Two of these carry the cylinder of a sausage stuffer and act as its hinge. Each is fixed to the cylinder, 143 mm in outside diameter, and hangs on a fixed peg 16 mm in diameter. The peg stands 10 mm inward from a side frame whose face is 84 mm from the cylinder's axis. The cylinder must lift off both pegs along its own axis for washing, and drop back on without careful aiming. For filling it tips back 70 degrees; the bracket's rear side then comes to rest on a 7.1 mm pin in the frame, touching it 44 mm above the peg in the bracket's own upright position. Each bracket carries 1.2 kN downward in hard use and 3 kN if the crank is forced. Everything is stainless and washed daily. Build rate is 3,000 machines a year, so 6,000 pieces.

Lifting straight off means a slot that opens downward, with its round end resting on top of the peg. The slot is 17 mm wide, and its mouth flares to 23 mm so that it finds the peg.

The piece is a channel in 1.5 mm 304, cut flat, bent, and welded to the cylinder along both legs. The peg bears on it with about 3,000 / (16 x 1.5) = 125 MPa when the crank is forced, which 304 stands. At 40 mm wide, the legs reach the round wall when they are 13.9 mm deep, and the web then clears the frame by 1 mm.

It runs 50 mm above the peg, so the pin meets the flat of a leg 6 mm from its end. Tipped 70 degrees, the slot still slopes by 20 degrees, and the cylinder would have to climb to come off.

The model, in OpenSCAD:

```openscad
// Pivot bracket.

$fn = 96;

INSIDE = 84;  // half the room between the uprights
BORE = 140;
WALL_T = 1.5;
CYLINDER_R = BORE / 2 + WALL_T;
BRACKET_W = 40;
BRACKET_T = 1.5;
BRACKET_BEND = 1.5;
BRACKET_Y = INSIDE - 1;
PEG_D = 16;
SLOT_W = 17;
SLOT_STRAIGHT = 3;
SLOT_MOUTH = 16;
SLOT_FLARE = 3;
PIVOT_BACK = 50;
PIVOT_DEPTH = BRACKET_Y - sqrt(pow(CYLINDER_R, 2) - pow(BRACKET_W / 2 - BRACKET_T, 2));

eps = 0.01;

// A rectangle that stands on y = 0, with its two lower corners rounded.
module round_bottom(width, height, r) {
    hull() {
        for (x = [-1, 1] * (width / 2 - r))
            translate([x, r]) circle(r);
        translate([-width / 2, r]) square([width, height - r]);
    }
}

// The channel of a bracket, along +Y: its outer face lies on z = 0.
module channel(depth, length) {
    outer = BRACKET_BEND + BRACKET_T;
    translate([0, length, 0])
        rotate([90, 0, 0])
            linear_extrude(length)
                difference() {
                    round_bottom(BRACKET_W, depth, outer);
                    translate([0, BRACKET_T])
                        round_bottom(BRACKET_W - 2 * BRACKET_T, depth, BRACKET_BEND);
                }
}

// Opens toward -Y, with a flared mouth; its round end seats on the peg.
module peg_slot() {
    r = SLOT_W / 2;
    end = (PEG_D - SLOT_W) / 2;
    translate([0, 0, -eps])
        linear_extrude(BRACKET_T + 2 * eps) {
            translate([0, end]) circle(r);
            polygon([
                [-r, end],
                [-r, -SLOT_STRAIGHT],
                [-r - SLOT_FLARE, -SLOT_MOUTH],
                [-r - SLOT_FLARE, -SLOT_MOUTH - eps],
                [r + SLOT_FLARE, -SLOT_MOUTH - eps],
                [r + SLOT_FLARE, -SLOT_MOUTH],
                [r, -SLOT_STRAIGHT],
                [r, end]
            ]);
        }
}

difference() {
    translate([0, -SLOT_MOUTH, 0])
        channel(PIVOT_DEPTH, SLOT_MOUTH + PIVOT_BACK);
    peg_slot();
}
```
